- The upright of a drone's landing leg, between a skid below and a socket under the hull.
- Datum: the skid's centre line; distances run up along the strut, which leans 18° from upright.
- Skid: a 14 mm tube that crosses at 0.
- Clamp on the skid: a 16 mm bore from 9 to 37 mm, with an M3 cross screw at 27.
- Socket: a 16.2 mm bore from 203 to 243 mm, with an M3 cross screw at 224. Both screws lie in the plane of the lean.
- Worst ordinary landing: 250 N, straight up from the skid. After an emergency descent the part may be bent, and is replaced on site.
- Wet grit, salt in winter; 60 a year plus spares.

Since this part will sometimes be sacrificed, it should be cheap and quick to replace: a length of stock tube with two holes. The bores at both ends set the diameter at 16 mm. It runs from 9 to 243 mm, so it is 234 mm long and stops 2 mm short of the skid.

The lean turns the landing load into bending. At the upper cross hole the lever is 224 x sin 18° = 69 mm, and the moment 17 N m. That hole goes through the most stressed fibres, so I count it in full. With a 2 mm wall the section modulus left is about 196 mm³, and the stress some 90 MPa. In 7075-T6 that leaves room for a landing on one leg.

The tube is sawn to length. Both 3.2 mm holes are drilled in one jig, which keeps them parallel, and with them the skid in line with the craft. Paint keeps off the salt.

CAD program (build123d, mm):

```python
"""Strut. Here z = 0 is the tube's lower end, 9 mm up the strut from the skid's centre line."""

from build123d import *

M3_CLOSE = 3.2
STRUT_D, STRUT_WALL, STRUT_START, STRUT_END = 16, 2, 9, 243
STRUT_BOLTS = (27, 224)
UP = (Align.CENTER, Align.CENTER, Align.MIN)
CENTRE = [(0, 0)]


def rounds(points, d, z0, z1, mode=Mode.ADD):
    with Locations(*[(x, y, z0) for x, y in points]):
        Cylinder(d / 2, z1 - z0, align=UP, mode=mode)


def bores(points, d, z0, z1):
    rounds(points, d, z0, z1, Mode.SUBTRACT)


def tube(d, wall, length):
    with BuildPart() as piece:
        Cylinder(d / 2, length, align=UP)
        bores(CENTRE, d - 2 * wall, 0, length)
    return piece.part


with BuildPart() as strut:
    add(tube(STRUT_D, STRUT_WALL, STRUT_END - STRUT_START))
    with Locations(Plane.YZ):
        bores([(0, z - STRUT_START) for z in STRUT_BOLTS], M3_CLOSE, -STRUT_D, STRUT_D)

result = strut.part
```
